The return spring of self-opening crimping pliers hooks onto this part inside the frame.

What it must suit:
- Two frame plates, 2.66 mm thick, each with a 3 mm hole. It must hold them 8.3 mm apart; pins elsewhere keep them from spreading.
- A tension spring of 1 mm wire, 6 mm outside, whose end loop must turn freely and stay in the middle of the gap.
- Spring pull up to about 50 N, varying at every stroke.
- Nothing may stand out beyond the plates' outer faces.
- Hand assembly, 10,000 a year, damp vans.

The load is small, so ease of turning picks the material: free-cutting steel 11SMnPb30, turned from bar and blackened, with no hardening.

Two collars 5 mm in diameter seat against the plates and set the 8.3 mm gap. Between them a neck 2 mm in diameter and 6.6 mm long takes the loop. The neck is much smaller than the 4 mm inside of the spring, so the loop swings freely, and the collars keep it from rubbing on the plates.

Taken as a beam across the whole gap, the neck sees 50 × 8.3/4 = 104 N·mm, or about 130 MPa.

The ends are 2.9 mm in diameter, a loose fit in the holes, and finish level with the plates' outer faces with a small chamfer. Both ends are alike, so the part fits either way round.

The model, in CadQuery:

```python
"""Frame anchor."""

import cadquery as cq

PLATE_T = 2.66  # 12 gauge strip
JAW_T = 8
GAP = JAW_T + 0.3  # between the plates
FACE = GAP / 2 + PLATE_T  # outer face of a plate, from the middle plane
FRAME_ANCHOR_D = 3
PLAY = 0.1
CHAMFER = 0.3
ANCHOR_BODY, NECK_W = 5, 6.6  # shoulders that space the plates, and a neck between them
FRAME_NECK = 2


def turned(half):
    """A piece that is the same at both ends, from its (radius, z) corners above the middle plane."""
    profile = [(r, -z) for r, z in reversed(half)] + half
    return cq.Workplane("XZ").polyline(profile).close().revolve(360, (0, 0, 0), (0, 1, 0))


hole = FRAME_ANCHOR_D
neck = FRAME_NECK

r, body = (hole - PLAY) / 2, ANCHOR_BODY / 2

result = turned([
    (neck / 2, NECK_W / 2),
    (body, NECK_W / 2),
    (body, GAP / 2),
    (r, GAP / 2),
    (r, FACE - CHAMFER),
    (r - CHAMFER, FACE),
    (0, FACE),
])
```
